Design the outer end piece of a sliding arm that carries a screwdriver. Measure from its inner face, the rods' plane and the middle between the rods.

- Two horizontal rods, 12 mm h6, lie one above the other, 25 mm apart. They must neither slide nor turn, yet come out for service.
- A strap 8 mm thick and 54 mm high carries the tool. Its outer face lies 15 mm in front of the rods' plane, and it overlaps the last 13 mm of the piece. Its two M4 screws sit 24.5 mm out from the inner face, 22 mm above and below the middle.
- A cable duct rests 27 mm above the middle. Its M3 screw is 15 mm out and 7 mm behind the rods' plane.
- Rubber washers, 20 mm across, sit on the rods against the inner face. The block that guides the rods strikes them at the end of the travel.
- Loads: 25 N of tool, 125 mm out, and 5.3 N m about the vertical.
- Yearly need: 200.

Set screws would bear on the hardened rods at single points, so the plate pinches them. It is milled from 6061, 31 mm long, 30 mm thick and 54 mm high, with both 12 mm bores reamed right through. A 1.2 mm slit runs from each bore to the nearest edge.

An M4 cross screw closes each slit 6 mm from the inner face. The strap's screws close it again near the outer end: they pass clearance holes in the front half and thread into the rear half. Two screws thus do both jobs, and each rod is gripped near both ends of its bore. That length matters, because the 5.3 N m tries to twist the rods sideways in the plate.

The outer 13 mm is cut back by 8 mm at the front, which leaves the strap flush. The M3 hole stands 7 mm off the middle, clear of slit and rod.

The part in FreeCAD (millimetres):

```python
"""Front plate."""

import FreeCAD as App
import Part
from FreeCAD import Vector

PITCH = {2: 0.4, 2.5: 0.45, 3: 0.5, 4: 0.7, 5: 0.8, 6: 1.0}  # ISO 261 coarse
CLEAR = {2: 2.4, 2.5: 2.9, 3: 3.4, 4: 4.3, 5: 5.5, 6: 6.6}  # ISO 273
COUNTERBORE = {2.5: 5, 3: 6, 4: 7.5}
SLIT = 1.2
BLOCK_T = 30
ROD_D, ROD_PITCH = 12, 25
PLATE_H, CROSS_SCREW_Z, CROSS_SCREW_IN = 54, 22, 6
FRONT_PLATE_T = 18
TONGUE_L = 13
ADAPTER_T = 8
DUCT_SCREW_Y = 7
FRONT_DUCT_SCREW = 15
X, Y, Z = Vector(1, 0, 0), Vector(0, 1, 0), Vector(0, 0, 1)


def across(width):
    return -width / 2, width / 2


def drill(places, way, diameter, depth):
    return [Part.makeCylinder(diameter / 2, depth, Vector(*place), way) for place in places]


def tap(places, way, size, depth, past=3):
    """Blind tapped holes, drilled some pitches past their thread."""
    return drill(places, way, size, depth) + drill(places, way, size - PITCH[size], depth + past * PITCH[size])


def rod_clamps(long, duct_screw):
    """Rod bores, slits, cross screws and the duct's screw hole of an end plate that ends at x = 0."""
    cuts = drill([(0, 0, z) for z in across(ROD_PITCH)], -X, ROD_D, long)
    for side in (-1, 1):
        z = side * CROSS_SCREW_Z
        cuts += drill([(-CROSS_SCREW_IN, 0, z)], -Y, 4, BLOCK_T / 2)
        cuts += drill([(-CROSS_SCREW_IN, 0, z)], Y, CLEAR[4], BLOCK_T / 2)
        cuts += drill([(-CROSS_SCREW_IN, BLOCK_T / 2, z)], -Y, COUNTERBORE[4], 4)
        low = min(side * ROD_PITCH / 2, side * PLATE_H / 2)
        cuts.append(Part.makeBox(long, SLIT, (PLATE_H - ROD_PITCH) / 2, Vector(-long, -SLIT / 2, low)))
    return cuts + tap([(-duct_screw, DUCT_SCREW_Y, PLATE_H / 2)], -Z, 3, 7.5)


long, cheek = FRONT_PLATE_T + TONGUE_L, -BLOCK_T / 2 + ADAPTER_T
screws = [(TONGUE_L / 2 - long, 0, z) for z in (-CROSS_SCREW_Z, CROSS_SCREW_Z)]
corner = Vector(-long, -BLOCK_T / 2, -PLATE_H / 2)
plate = Part.makeBox(long, BLOCK_T, PLATE_H, corner)
plate = plate.cut(Part.makeBox(TONGUE_L, cheek + BLOCK_T / 2, PLATE_H, corner))
holes = drill(screws, -Y, CLEAR[4], BLOCK_T / 2)
holes += drill(screws, Y, 4, BLOCK_T / 2)
holes += rod_clamps(long, FRONT_DUCT_SCREW)
for hole in holes:
    plate = plate.cut(hole)

result = plate.removeSplitter()
Part.show(result)
```
